Background: a single-point load cell carries a weighing platform. Its fixed end needs a stiff seat in the base.

Requirements, with x measured forward from the base's middle and y from its centre line:

- The seat lies between two lengthwise tubes, 25.4 high, whose facing sides are 64.6 apart. It joins them for good, with its top flush with theirs. The tubes are of stainless steel 304.
- Cross bars close the frame at x = −189 and +189.
- The cell's end stands on a shim of 34 × 40. Four M6 screws come up from below at x = −49 and −68, y = ±12.5.
- Load: up to 1,400 N down, acting 90 in front of the screws' middle.
- The screws must line up with the cell once the base is finished.
- Wet wiping; 60 a year.

The cell pushes down and also tips forward with 1,400 N × 90 mm = 126 N·m. A short seat would put that into the tubes at one spot. I make the bed 242 long, from x = −182 to 60, so that the moment reaches the tubes as a pair of forces of about 520 N.

Plate of 9.53 in 304, welded in, spans the 64.6. Counting only the 34 mm under the shim, 23 N·m bends it at 22,600 / (34 × 9.53² / 6) = 44 MPa, and the section through two holes sees about the same. If one such section also took the whole tipping moment, it would see 126,000 / (51.4 × 9.53² / 6) = 162 MPa lengthwise, which 304 bears.

The outline is a plain rectangle, laser-cut to fit between the tubes. The four clearance holes of 6.6 are drilled only after the base is welded, because the heat would move them.

The model, in FreeCAD:

```python
"""Cell bed."""

import FreeCAD as App
import Part
from FreeCAD import Vector

PLATE = 9.53
CLEAR = {3: 3.4, 4: 4.5, 5: 5.5, 6: 6.6, 8: 9, 10: 11}
CELL_HOLES = [(x, y) for x in (49, 68) for y in (-12.5, 12.5)]
TUBE = 25.4
TUBE_Y = 45
BED_X0, BED_X1 = -182, 60

width = 2 * TUBE_Y - TUBE
bed = Part.makeBox(BED_X1 - BED_X0, width, PLATE, Vector(BED_X0, -width / 2, 0))
holes = [Part.makeCylinder(CLEAR[6] / 2, PLATE + 2, Vector(-x, y, -1)) for x, y in CELL_HOLES]

result = bed.cut(holes)
Part.show(result)
```
